- What it is for: iron of one stator tooth in a servo motor. Twelve equal teeth of 30° form the ring; each is a stack 45 mm high, of 89 of these sheets and one end sheet, which has three 1 mm holes in place of the pegs.
- Datum: motor axis and the tooth's centre line.
- Outside: frame bore 75 H7, in which the ring is bonded. A 2 mm pin reaches in to radius 36 on one tooth's centre line and sets the angle.
- Inside: rotor of 46 mm diameter, 0.5 mm air gap.
- Each tooth is wound alone with 38 turns of 0.75 mm wire over 0.25 mm paper. The ring is then closed and joined by seams from outside, which must not touch the frame.
- End caps locate by a peg of 1.5 mm diameter at radius 33.2.
- Field: 200 Hz at rated speed, 400 Hz at most. Peak pull on a tooth about 26 N.
- Quantity: about 32 million sheets a year.

With 32 million a year, every press stroke counts. Sheet of 0.5 mm makes the stack in 90 strokes; 0.35 mm would take 129. M400-50A is a common grade in that thickness.

The sheet is a T. The tooth is 6.2 mm wide and the shoe 9.6 mm, on a 47 mm bore. The yoke's ends lie on the 15° lines, so twelve close into a ring of 74.9 mm, which leaves 0.1 mm on the diameter for adhesive.

Each yoke has a round tongue of 0.8 mm radius on one side and a hollow 0.04 mm larger on the other, which line the teeth up as the ring closes. At the outer corners the rim is cut 0.5 mm deep, so that a seam's bead lies below it. A 2.1 mm groove in the back takes the frame's pin.

Three half-sheared pegs, 0.25 mm high, lock each sheet to the next in the die. The end sheet is pierced there instead, so that one stack parts from the next and no peg stands out under the end cap. The 1.6 mm hole serves as the die's pilot and then takes the cap's peg.

CAD program (OpenSCAD, mm):

```openscad
// Stator lamination. Three half-sheared pegs press into the pits of the next sheet.

$fn = 96;
eps = 0.01;

BORE_D = 75;
TEETH = 12;
SHEET_T = 0.5;
STATOR_BORE = 47;
YOKE_X = 32.5;
TOOTH_W = 6.2;
STATOR_PLAY = 0.1;
SHOE_W = 9.6;
SHOE_TIP_X = 23.9;
SHOE_ROOT_X = 24.7;
TONGUE_AT = 35.2;
TONGUE_R = 0.8;
PUNCH_R = 0.3;
// each seam's bead lies in a groove below the rim
WELD_R = 1.5;
WELD_SUNK = 0.5;
BACK_GROOVE_W = 2.1;
BACK_GROOVE_X = 35.8;
INTERLOCKS = [[25.2, 0], [34.7, -4.6], [34.7, 4.6]];
INTERLOCK_D = 1;
INTERLOCK_H = 0.25;
PEG_X = 33.2;
PEG_HOLE = 1.6;

HALF_PITCH = 180 / TEETH;

function polar(r, angle) = [r * cos(angle), r * sin(angle)];

function lean(height, draft) = height * tan(draft);

// Rounds every corner, inner ones first, then outer ones.
module round_corners(r) {
    offset(r = r) offset(delta = -r)
        offset(r = -r) offset(delta = r)
            children();
}

module sheet_blank() {
    outer = (BORE_D - STATOR_PLAY) / 2;
    inner = STATOR_BORE / 2;
    side = [
        [inner - 1, SHOE_W / 2],
        [SHOE_TIP_X, SHOE_W / 2],
        [SHOE_ROOT_X, TOOTH_W / 2],
        [YOKE_X, TOOTH_W / 2],
        [YOKE_X, lean(YOKE_X, HALF_PITCH)],
        polar(outer + 3, HALF_PITCH)
    ];
    difference() {
        intersection() {
            polygon(concat(side, [for (i = [len(side) - 1 : -1 : 0]) [side[i][0], -side[i][1]]]));
            circle(outer, $fn = 360);
        }
        circle(inner, $fn = 360);
        for (way = [-1, 1])
            translate(polar(outer + WELD_R - WELD_SUNK, way * HALF_PITCH))
                circle(WELD_R);
        translate([BACK_GROOVE_X, -BACK_GROOVE_W / 2])
            square([5, BACK_GROOVE_W]);
    }
}

module sheet_section() {
    difference() {
        union() {
            round_corners(PUNCH_R) sheet_blank();
            translate(polar(TONGUE_AT, HALF_PITCH)) circle(TONGUE_R);
        }
        translate(polar(TONGUE_AT, -HALF_PITCH)) circle(TONGUE_R + 0.04);
        translate([PEG_X, 0]) circle(PEG_HOLE / 2);
    }
}

difference() {
    union() {
        linear_extrude(SHEET_T) sheet_section();
        for (p = INTERLOCKS)
            translate([p[0], p[1], SHEET_T - eps])
                cylinder(d = INTERLOCK_D, h = INTERLOCK_H + eps);
    }
    for (p = INTERLOCKS)
        translate([p[0], p[1], -eps])
            cylinder(d = INTERLOCK_D, h = INTERLOCK_H + eps);
}
```
